A plastic link, 8 mm thick with a 10 mm bored eye, swings on this journal at the tilt adjustment of a laboratory rocker. An M6 pin runs through it, and a hand lever on the pin's end squeezes it with 1.7 kN against a 16 mm washer, whose face is the datum; the eye is centred 6 mm from that face, needs 2 mm free on each side and must never be clamped. The lever's arm lies 24 to 30 mm beyond its own seat and has to hang behind the housing, which ends 44 mm from the datum, yet stay within the tray's rim at 66 mm. The link pushes and pulls with up to 370 N, spills and ethanol get to it, and 3,000 are needed a year.

The clamp force has to pass the link by, so the sleeve carries it from lever to washer while the eye turns freely. Its journal is 12 mm long for an 8 mm eye, and 9.95 mm across for 0.05 mm of play. A 14 mm body behind it forms the shoulder that keeps the link in place.

With a total length of 30 mm, the lever's arm hangs 10 mm clear of the housing and ends 6 mm inside the tray's rim.

The smallest section is the chamfered end against the washer, about 31 mm², where 1.7 kN makes 55 MPa. The clamp also keeps that face closed: it resists 2.8 N m, while 370 N at 6 mm makes 2.2 N m.

I turn it in one piece from 303 stainless, which cuts well and needs no plating that the link could wear through. The 6.1 mm bore slides over the pin.

CAD program (build123d, mm):

```python
"""Tilt sleeve. The link's journal. The lever squeezes it against the washer, never the link, and hangs clear behind the housing."""

from build123d import *

STUD_HOLE = 6.1
LINK_T = 8
LINK_FLOAT = 2
SLEEVE_D = 10
SLEEVE_PLAY = 0.05
SLEEVE_BODY = 14
SLEEVE_L = 30
SLEEVE_CHAMFER = 0.6
UP = (Align.CENTER, Align.CENTER, Align.MIN)
DOWN = (Align.CENTER, Align.CENTER, Align.MAX)

with BuildPart() as sleeve:
    Cylinder((SLEEVE_D - SLEEVE_PLAY) / 2, SLEEVE_L, align=UP)
    with Locations((0, 0, SLEEVE_L)):
        Cylinder(SLEEVE_BODY / 2, SLEEVE_L - LINK_T - 2 * LINK_FLOAT, align=DOWN)
    rims = sleeve.edges().filter_by(GeomType.CIRCLE).sort_by(Axis.Z)
    chamfer([rims[0], rims[-1]], SLEEVE_CHAMFER)
    Hole(STUD_HOLE / 2)

result = sleeve.part
```
